Gloved hands must be able to close a 1.0 mL freezer vial with this screw cap, and it carries the seal. Five million are needed a year. Heights are from the cap's mouth, when closed.

Requirements:
- Neck thread: 11.8 mm, right hand, two starts, pitch 1.5, round, 0.5 deep, from 0.7 to 5.2. The neck already has the play.
- Neck rim: at 7.3, 10.6 mm outside. It is the stop.
- Neck mouth: 10.1 mm, narrowing at 20 degrees a side to 9.4, 1 mm down.
- Carry a silicone O-ring, 7.5 x 1.2 mm, squeezed 15 to 25% in that mouth, and keep it on when opened.
- Storage box: 13.5 mm across at most; height up to 23 mm.
- Top: room for an 8 mm colour marker.
- Closing torque 120 N mm, abuse 300; 90 kPa inside.
- -196 to 121 C, ethanol; the neck is polypropylene.

Neck and cap should shrink alike in the cold, so the cap is medical polypropylene too, injection moulded on an unscrewing core. Above the thread the bore stays at the 10.8 crest diameter, or the core could not leave.

The roof lies at 7.3, where the rim lands, so abuse torque cannot crush the ring. Under it a 7.8 mm lip stretches the ring 4% and holds it in the corner, where the tapered mouth squeezes it 21%. A bead of about 8.1 mm keeps the ring on. It stands only 0.17 proud, so it strips from the mould once the pin inside the lip has drawn.

The sleeve starts at the full 13.5 and tapers 1.5 degrees. At the thread's end it keeps 0.6 mm under the grip flutes, which are therefore only 0.1 deep. They run out at a step near the top, so they release.

The crown gives gloves a 12.7 mm height to hold. A 9 mm recess cores it out and takes the marker.

The part in FreeCAD (millimetres):

```python
"""Cap."""

from math import radians, sin, tan

import FreeCAD as App
import Part
from FreeCAD import Vector

tube_h = 33.4
root_r, edge_r = 0.15, 0.3
thread_d = 11.8
thread_depth = 0.5
thread_top = 31.3
thread_spare = 0.3
minor_d = thread_d - 2 * thread_depth
cap_z = 26.1
cap_d, cap_h, cap_taper = 13.5, 12.7, 1.5
band_h, grip_h, grip_step = 1, 11.2, 0.2
crown_h, top_ring_d, top_draft = 11.9, 11.1, 10
recess_d, recess_draft = 9, 1
roof_z, roof_t, roof_r = tube_h - cap_z, 0.9, 0.1
lead_in, lead_in_h = 0.2, 0.5
lip_d, lip_wall, lip_h = 7.8, 0.7, 2.2  # stretches the O-ring 4%
barb_d, barb_z, barb_h = 8.2, 0.6, 0.9  # the bead that keeps the O-ring, from the lip's end
panels, flutes, flute_pitch = 4, 9, 6.5
flute_r, flute_depth = 0.25, 0.1
cap_thread_h = thread_top + thread_spare - cap_z


def lean(height, angle):
    return height * tan(radians(angle))


def cap_r(z):
    return cap_d / 2 - lean(z, cap_taper)


def round_corners(corners, radii):
    """Closed wire in the XZ plane through (x, z) corners, with arcs at those that have a radius."""
    points = [Vector(x, 0, z) for x, z in corners]
    starts, ends, arcs = [], [], []
    for i, corner in enumerate(corners):
        point = points[i]
        radius = radii.get(corner)
        if radius is None:
            starts.append(point)
            ends.append(point)
            arcs.append(None)
            continue
        back = (points[i - 1] - point).normalize()
        ahead = (points[(i + 1) % len(points)] - point).normalize()
        half = back.getAngle(ahead) / 2
        start = point + back * (radius / tan(half))
        end = point + ahead * (radius / tan(half))
        middle = point + (back + ahead).normalize() * (radius / sin(half) - radius)
        starts.append(start)
        ends.append(end)
        arcs.append(Part.Arc(start, middle, end).toShape())

    edges = []
    for i, arc in enumerate(arcs):
        edges.append(Part.LineSegment(ends[i - 1], starts[i]).toShape())
        if arc:
            edges.append(arc)
    return Part.Wire(edges)


floor_z, lip_z, lip_r = roof_z + roof_t, roof_z - lip_h, lip_d / 2

# Sleeve, top ring, recess for a colour insert, roof, and the beaded lip that carries the O-ring
# Past the thread the bore is no wider than its crests, so that the core unscrews
section = [
    (thread_d / 2 + lead_in, 0), (cap_r(0), 0), (cap_r(grip_h), grip_h), (cap_r(grip_h) - grip_step, grip_h),
    crown := (cap_r(crown_h) - grip_step, crown_h), step := (top_ring_d / 2, crown_h),
    top := (top_ring_d / 2 - lean(cap_h - crown_h, top_draft), cap_h), (recess_d / 2, cap_h),
    floor := (recess_d / 2 - lean(cap_h - floor_z, recess_draft), floor_z), (0, floor_z), (0, roof_z),
    lip_root := (lip_r - lip_wall - lean(lip_h, recess_draft), roof_z), (lip_r - lip_wall, lip_z),
    (lip_r - lead_in, lip_z), barb := (barb_d / 2, lip_z + barb_z), (lip_r, lip_z + barb_h),
    gland := (lip_r, roof_z), stop := (minor_d / 2, roof_z), pilot := (minor_d / 2, cap_thread_h + thread_depth),
    (thread_d / 2, cap_thread_h), (thread_d / 2, lead_in_h),
]
radii = {
    **dict.fromkeys((crown, top, floor, lip_root, gland, pilot), edge_r),
    **dict.fromkeys((step, barb), root_r),
    stop: roof_r,
}
cap = Part.Face(round_corners(section, radii)).revolve(Vector(0, 0, 0), Vector(0, 0, 1), 360)

# Groups of grip flutes between plain panels
flute = Part.makeCylinder(flute_r, cap_h)
flute.Placement = App.Placement(
    Vector(cap_r(band_h) + flute_r - flute_depth, 0, band_h), App.Rotation(Vector(0, 1, 0), -cap_taper)
)
grip = []
for panel in range(panels):
    for i in range(flutes):
        angle = panel * 360 / panels + (i - (flutes - 1) / 2) * flute_pitch
        grip.append(flute.rotated(Vector(0, 0, 0), Vector(0, 0, 1), angle))

result = cap.cut(grip)
Part.show(result)
```
